- Make 100 a year of the arch that carries two cameras and an antenna over a racing quadcopter's boards.
- Datum: centre of its seat on the body, x to the tail, z up.
- Body: M3 screws from below at x ±35, y ±12, reaching z 4.5; sockets at x -33, y ±5, 4.4 mm wide and 2.4 mm deep, one slotted across.
- Boards: 38 mm square, centred, z -1 to 19.
- Battery lead: runs out under the tail, on the centre line.
- Propellers: 127 mm across, centred at x ±86.5, y ±69, z 4.5. Keep 4 mm clear of them.
- Flight camera: 19 mm wide, M2 side screws at x -39.3, z 18.2; 14 mm lens, 15 to 45 degrees up.
- Action camera cage, 0 to 35 degrees up: two fingers, 3 mm thick, tip radius 6.3 mm, at y ±3.1. Pivot: M5 x 22 screw at x -22.5, z 39.3, with a captive ISO 7040 nut. It must hold 0.2 N m, and 100 N sideways 31 mm above.
- SMA bulkhead socket at x 34, z 27.2, leaning back 30 degrees.
- Outdoor use.

Everything hangs on one arch, so it is a single PA12 print. It is sintered on its side, which puts the arch and the hinge fingers in the plane of the layers, then painted.

Three fingers form a 16 mm wide fork with 3.2 mm gaps. The gaps run on into the fairing behind, so the outer fingers can close on the cage's and clamp them. A hexagon pocket holds the nut, and three ribs crushed by 0.15 mm keep it there when the screw is out. The fork's strength in a knock is still to be tested.

The cheeks stand 19.5 mm apart for the flight camera, and the eye is widened at its foot for the 14 mm lens. The SMA hole has a 2.8 mm wall and a hexagon pocket against turning.

Two 4 mm pegs locate the canopy. The four screw holes take 4 mm long brass inserts, because threads cut in nylon would wear each time the boards are reached.

CAD program (build123d, mm):

```python
"""Canopy."""

import math
from build123d import *

FIX_X, FIX_Y = 35, 12  # canopy screws
PEG_X = -33
PEG_Y = 5
PEG_D = 4
PEG_H = 2
LEAD_IN = 0.3
HINGE_X, HINGE_Z = -22.5, 39.3  # on the canopy
FINGER_T, FINGER_GAP, HINGE_BORE = 3, 3.2, 5.3
FINGER_PITCH = FINGER_T + FINGER_GAP
FORK_W, FORK_EDGE_R, FORK_ROOT_Z, FORK_ROOT_R, KNUCKLE_R = 16, 1, 31, 1.5, 7.3
GAP_R, GAP_RUN = 7.5, 7  # room for the cage's fingers; it runs on into the fairing, so that the outer fingers can close
FAIRING, FAIRING_EDGE_R = [(-20, 40), (-5, 37.4), (15, 32.5)], 2.5  # runs from the fingers into the spine
TILT, TILT_RANGE = 30, (-33.5, 41)  # the lens's angle above level; the cage stops on the brow and on the fairing
NUT_AF = 8
NUT_RIB_R, NUT_CRUSH = 0.6, 0.15  # three ribs that the nut crushes keep it in when the screw is out
NUT_PLAY, NUT_SINK, NUT_BOSS = 0.3, 1.5, (13, 12, 2)  # its pocket in the far finger; the boss's diameters and height
CANOPY_RIBS = [
    # outside x, z; inside x, z; face width, depth; shoulder width, depth; cheek width; rim width; hollow (all widths are halves)
    (-46.5, 0, -28.5, 0, 10, 0, 14.5, 5, 16.5, 15, 0),  # base
    (-47.5, 2.5, -27.5, 2.5, 10, 0, 15.5, 5, 17.5, 15.5, 0),
    (-49.5, 7.5, -28.5, 7, 9.5, 0, 15.5, 5.5, 17, 14.5, 0),
    (-50.5, 10.5, -30, 9.5, 10, 0, 12, 2, 13, 13, 0),
    (-52, 14.5, -31.5, 13, 10, 0, 12, 1.5, 13, 12.5, 0),  # cheeks
    (-53, 20.5, -32, 16, 11, -0.5, 12, 1, 13, 12.5, 0),
    (-53.5, 26, -30.5, 18.5, 12.5, -1, 14, 1.5, 12, 12.5, 0),
    (-50, 29.5, -29.5, 20.5, 11.5, -0.5, 15, 3, 11.5, 12.5, 0),  # brow
    (-45, 31, -27.5, 22.5, 11, -0.5, 16, 4, 12, 12.5, 0),
    (-37, 32, -25, 24.5, 11, -0.5, 16, 4.5, 13, 12.5, 1),
    (-27, 33, -20.5, 25.5, 10.5, 0, 15, 4.5, 13.5, 12, 2),
    (-14, 34.5, -12, 26.5, 9, 1, 13, 4, 12.5, 11.5, 3),  # spine
    (0, 36, 0, 26.5, 8, 1.5, 11.5, 4.5, 12, 11, 4),
    (14, 35.5, 12, 25, 7, 1.5, 11, 4.5, 11.5, 11, 5),
    (27, 31.5, 23.5, 22.5, 6, 3, 11, 4.5, 11.5, 10.5, 4),
    (36.5, 22.5, 33, 18.5, 8, 0.5, 11.5, 1.5, 11.5, 10, 2),
    (44.5, 16.5, 40.5, 13, 10, 0, 13, 1.5, 12.5, 10.5, 2),
    (50, 11, 44, 10, 11.5, 0, 14.5, 2, 14.5, 14, 3),  # knees
    (46, 5, 42, 7.5, 13, 0, 15, 1.5, 15, 14.5, 2.5),
    (40, 1.5, 38.5, 6, 15, 0, 16, 1, 16, 15.5, 0.5),
    (35, 0.5, 34.5, 5.5, 16.5, 0, 16.5, 0.5, 16.5, 16.5, 0),
    (32.5, 0.5, 32, 5.5, 16.5, 0, 16.5, 0.5, 16.5, 16.5, 0),
    (30.8, 0.5, 30.4, 5.5, 16.5, 0, 16.5, 0.5, 16.5, 16.5, 0),  # toes
    (30.3, 0.9, 30, 5.1, 16, 0, 16, 0.5, 16, 16, 0),
]
RIM_W, RIM_R = 3.5, 1.5
TOE_GAP, TOE_GAP_END, TOE_GAP_H = 14.8, 43, 10
LEAD_ARCH_D, LEAD_ARCH_Z = 14, -2.5
HEEL_D, HEEL_H = 7.6, 3  # under the toes, round the inserts
TOE_HOLE_D = 5.5
INSERT_D, INSERT_L, INSERT_HOLE_L = 4, 4, 5.5  # M3 heat-set inserts, whose 4.6 knurl melts into the hole
LENS_X, LENS_Z = -39.3, 18.2
BAY, BAY_W, BAY_R = [(-24, 4.5), (-35, 6.6), (-38, 5.8), (-46, 5.8), (-50, 13.5), (-51.3, 19), (-50.5, 25), (-43, 30), (-35, 30), (-24, 28)], 19.5, 2.5  # its body may reach 6 ahead of the screws and 7 behind
BAY_EDGE_R = 0.5
M2_HOLE, M2_SEAT_Y, M2_DISH = 2.4, 11.3, (4.4, 8, 1.5)  # the dish round a head: diameters and depth
EYE = [(0, -10.1), (2.8, -9.5), (5.2, -8.1), (6.8, -5.9), (7.3, -3), (7.3, 2), (7, 5.7), (4.5, 8.8), (0, 10.2)]  # half outline about the lens: across, up; its foot is widened for a standard 14 mm M12 lens
EYE_FLARE, EYE_FLARE_AT = (14, 22, 4), (1.5, 14.2)  # clears the view at the brow's corners: diameters and depth; up and ahead of the screws
CHEEK, CHEEK_Y, CHEEK_R = [(-41.5, 13), (-41.5, 20.5), (-25, 23.5), (-25, 12)], 11.6, 2  # the hollow round each screw
CHEEK_DEPTH, CHEEK_TAPER = 2, 60
SMA_X, SMA_Z, SMA_TILT = 34, 27.2, 30
SMA_BOSS_D, SMA_BOSS_H = 9, 5
SMA_SKIRT = (12, 1.2, 2.5)  # covers the pocket: its diameter, and from and to what depth it widens
SMA_HOLE, SMA_WALL, SMA_POCKET_AF = 6.6, 2.8, 8.3  # an 11 mm thread stands 5.6 clear of its washer and nut; a pocket below keeps the socket's hexagon from turning
ON_BASE = (Align.CENTER, Align.CENTER, Align.MIN)


def both_sides(half):
    """The points of a half outline, followed by their mirror images across the first axis."""
    return [*half, *((a, -b) for a, b in half[::-1] if b)]


def blended(rows):
    """Twice as many rows, with every turn between them eased."""
    mix = lambda a, b: tuple(0.75 * p + 0.25 * q for p, q in zip(a, b))
    return [rows[0], *[row for a, b in zip(rows, rows[1:]) for row in (mix(a, b), mix(b, a))][1:-1], rows[-1]]


def rib(x0, z0, x1, z1, face_w, face_d, shoulder_w, shoulder_d, cheek_w, rim_w, hollow):
    """One section of the canopy: a crowned outer face, two flanks, and the hollow between their rims."""
    depth = math.hypot(x1 - x0, z1 - z0)
    ease, bay_w, rim = min(RIM_R, depth / 7), rim_w - RIM_W, (depth, rim_w - RIM_W / 2)
    skin = [rim, (depth - ease / 8, rim_w - ease / 3), (depth - ease, rim_w), ((shoulder_d + depth) / 2, cheek_w), (shoulder_d, shoulder_w), (face_d, face_w), (0, face_w / 2)]
    lining = [rim, (depth, bay_w + ease / 3), (depth - 0.7 * hollow, bay_w), (depth - hollow, bay_w / 2)]
    with BuildSketch(Plane((x0, 0, z0), x_dir=(x1 - x0, 0, z1 - z0), z_dir=(z0 - z1, 0, x1 - x0))) as section:
        with BuildLine():
            for poles in (both_sides(skin), both_sides(lining)):
                spans = len(poles) - 3
                BSpline(poles, knots=[0, 0, 0, *range(spans + 1), spans, spans, spans], degree=3)
        make_face()
    return section.sketch.face()


ribs = [rib(*row) for row in blended(CANOPY_RIBS)]
hinge = Plane((HINGE_X, 0, HINGE_Z), x_dir=(1, 0, 0), z_dir=(0, 1, 0))
gaps = [hinge.offset(side * FINGER_PITCH / 2) for side in (1, -1)]
antenna = Plane(Location((SMA_X, 0, SMA_Z), (0, SMA_TILT, 0)))
eye = Plane((LENS_X, 0, LENS_Z), x_dir=(0, -1, 0), z_dir=Vector(-1, 0, 0).rotate(Axis.Y, TILT))
toes = [(FIX_X, FIX_Y), (FIX_X, -FIX_Y)]
with BuildPart() as canopy:
    loft(ribs)
    # Tail: two toes on round heels, with the battery lead's arch between them
    with BuildSketch():
        with Locations((TOE_GAP_END - TOE_GAP, 0)):
            SlotOverall(2 * TOE_GAP, TOE_GAP)
    extrude(amount=TOE_GAP_H, mode=Mode.SUBTRACT)
    with BuildSketch(Plane.YZ.shift_origin((0, 0, LEAD_ARCH_Z)).offset(FIX_X)):
        Circle(LEAD_ARCH_D / 2)
    extrude(amount=TOE_GAP, mode=Mode.SUBTRACT)
    with BuildSketch():
        with Locations(*toes):
            Circle(HEEL_D / 2)
    extrude(amount=HEEL_H)
    # Antenna boss
    with BuildSketch(antenna * Rotation(90, 0, 0)):
        Polygon((0, 0), (0, -SMA_BOSS_H), (SMA_SKIRT[0] / 2, -SMA_BOSS_H), (SMA_SKIRT[0] / 2, -SMA_SKIRT[2]), (SMA_BOSS_D / 2, -SMA_SKIRT[1]), (SMA_BOSS_D / 2, 0), align=None)
    revolve(axis=Axis(antenna.location))
    with Locations(antenna):
        Hole(SMA_HOLE / 2, 2 * SMA_BOSS_H)
    with BuildSketch(antenna.offset(-SMA_WALL)):
        RegularPolygon(SMA_POCKET_AF / 2, 6, major_radius=False, rotation=30)
    extrude(amount=-2 * SMA_BOSS_H, mode=Mode.SUBTRACT)
    # Hinge fork: knuckle and fairing, less the two gaps, blended into the spine
    with BuildPart():
        with BuildPart() as knuckle:
            with BuildSketch(hinge):
                Circle(KNUCKLE_R)
                Rectangle(2 * KNUCKLE_R, HINGE_Z - FORK_ROOT_Z, align=(Align.CENTER, Align.MIN))
            extrude(amount=FORK_W / 2, both=True)
            fillet([e for e in knuckle.edges().filter_by(Axis.Y, reverse=True) if e.center().Z > FORK_ROOT_Z + 1], FORK_EDGE_R)
        with BuildPart() as fairing:
            with BuildSketch(Plane.XZ):
                with BuildLine():
                    ThreePointArc(*FAIRING)
                    Polyline(FAIRING[0], (FAIRING[0][0], FORK_ROOT_Z - FAIRING_EDGE_R), (FAIRING[-1][0], FORK_ROOT_Z - FAIRING_EDGE_R), FAIRING[-1])
                make_face()
            extrude(amount=FORK_W / 2, both=True)
            fillet(fairing.edges().filter_by(GeomType.CIRCLE), FAIRING_EDGE_R)
            split(bisect_by=Plane.XY.offset(FORK_ROOT_Z))
        with BuildSketch(*gaps):
            Rectangle(2 * KNUCKLE_R, 3 * KNUCKLE_R, align=(Align.MAX, Align.CENTER))
        extrude(amount=FINGER_GAP / 2, both=True, mode=Mode.SUBTRACT)
    fillet([e for e in canopy.edges(Select.NEW) if abs(e.center().Y) > FORK_W / 2 - FORK_EDGE_R and e.center().X < HINGE_X], FORK_ROOT_R)
    # Room for the cage's fingers to swing, the nut's boss, the bore, and the nut's pocket
    with BuildSketch(*gaps):
        with Locations((GAP_RUN / 2, 0)):
            SlotCenterToCenter(GAP_RUN, 2 * GAP_R)
        Rectangle(2 * GAP_R, GAP_R, rotation=TILT_RANGE[1], align=(Align.CENTER, Align.MAX))
    extrude(amount=FINGER_GAP / 2, both=True, mode=Mode.SUBTRACT)
    with Locations(hinge.offset(FORK_W / 2 - FORK_EDGE_R)):
        Cone(NUT_BOSS[0] / 2, NUT_BOSS[1] / 2, NUT_BOSS[2] + FORK_EDGE_R, align=ON_BASE)
    with Locations(hinge):
        Hole(HINGE_BORE / 2, FORK_W)
    with BuildSketch(hinge.offset(FORK_W / 2 - NUT_SINK)):
        RegularPolygon((NUT_AF + NUT_PLAY) / 2, 6, major_radius=False, rotation=30)
    extrude(amount=NUT_SINK + NUT_BOSS[2], mode=Mode.SUBTRACT)
    chamfer(canopy.edges(Select.LAST).group_by(Axis.Y)[-1], LEAD_IN)
    with BuildPart() as nut_ribs:
        with BuildSketch(hinge.offset(FORK_W / 2 - NUT_SINK)):
            with PolarLocations(NUT_AF / 2 - NUT_CRUSH + NUT_RIB_R, 3):
                Circle(NUT_RIB_R)
        extrude(amount=NUT_SINK + NUT_BOSS[2] - 2 * LEAD_IN)
        chamfer(nut_ribs.edges().group_by(Axis.Y)[-1], NUT_RIB_R - NUT_CRUSH)
    # Camera bay, open behind, and the eye that the lens looks through
    with BuildPart(mode=Mode.SUBTRACT) as bay:
        with BuildSketch(Plane.XZ) as side_view:
            Polygon(*BAY, align=None)
            fillet(side_view.vertices(), BAY_R)
        extrude(amount=BAY_W / 2, both=True)
        fillet(bay.faces().filter_by(Plane.XZ).edges(), BAY_EDGE_R)
    with BuildSketch(eye):
        with BuildLine():
            Spline(*EYE, *((-a, b) for a, b in EYE[-2:0:-1]), periodic=True)
        make_face()
    extrude(amount=BAY_W, mode=Mode.SUBTRACT)
    with Locations(eye), Locations((0, *EYE_FLARE_AT)):
        Cone(EYE_FLARE[0] / 2, EYE_FLARE[1] / 2, EYE_FLARE[2], align=ON_BASE, mode=Mode.SUBTRACT)
    # Hollow cheeks, and the camera's side screws
    with BuildPart(mode=Mode.SUBTRACT):
        with BuildSketch(Plane.XZ.offset(CHEEK_Y)) as cheek:
            Polygon(*CHEEK, align=None)
            fillet(cheek.vertices(), CHEEK_R)
        extrude(amount=CHEEK_DEPTH, dir=(0, -1, 0), taper=-CHEEK_TAPER)
        mirror(about=Plane.XZ)
    for side in (1, -1):
        with Locations(Plane((LENS_X, side * M2_SEAT_Y, LENS_Z), z_dir=(0, side, 0))):
            Cone(M2_DISH[0] / 2, M2_DISH[1] / 2, M2_DISH[2], align=ON_BASE, mode=Mode.SUBTRACT)
            Hole(M2_HOLE / 2, M2_SEAT_Y)
    # Locating pegs
    with BuildSketch():
        with Locations((PEG_X, PEG_Y), (PEG_X, -PEG_Y)):
            Circle(PEG_D / 2)
    extrude(amount=-PEG_H)
    chamfer(canopy.edges().group_by(Axis.Z)[0], LEAD_IN)
    # Holes for the inserts, which open into the tops of the toes
    with Locations(Plane.XY.reverse()), GridLocations(2 * FIX_X, 2 * FIX_Y, 2, 2):
        CounterSinkHole(INSERT_D / 2, INSERT_D / 2 + LEAD_IN, INSERT_HOLE_L, 90)
    with BuildSketch(Plane.XY.offset(INSERT_L)):
        with Locations(*toes):
            Circle(TOE_HOLE_D / 2)
    extrude(amount=INSERT_L, mode=Mode.SUBTRACT)

result = canopy.part
```
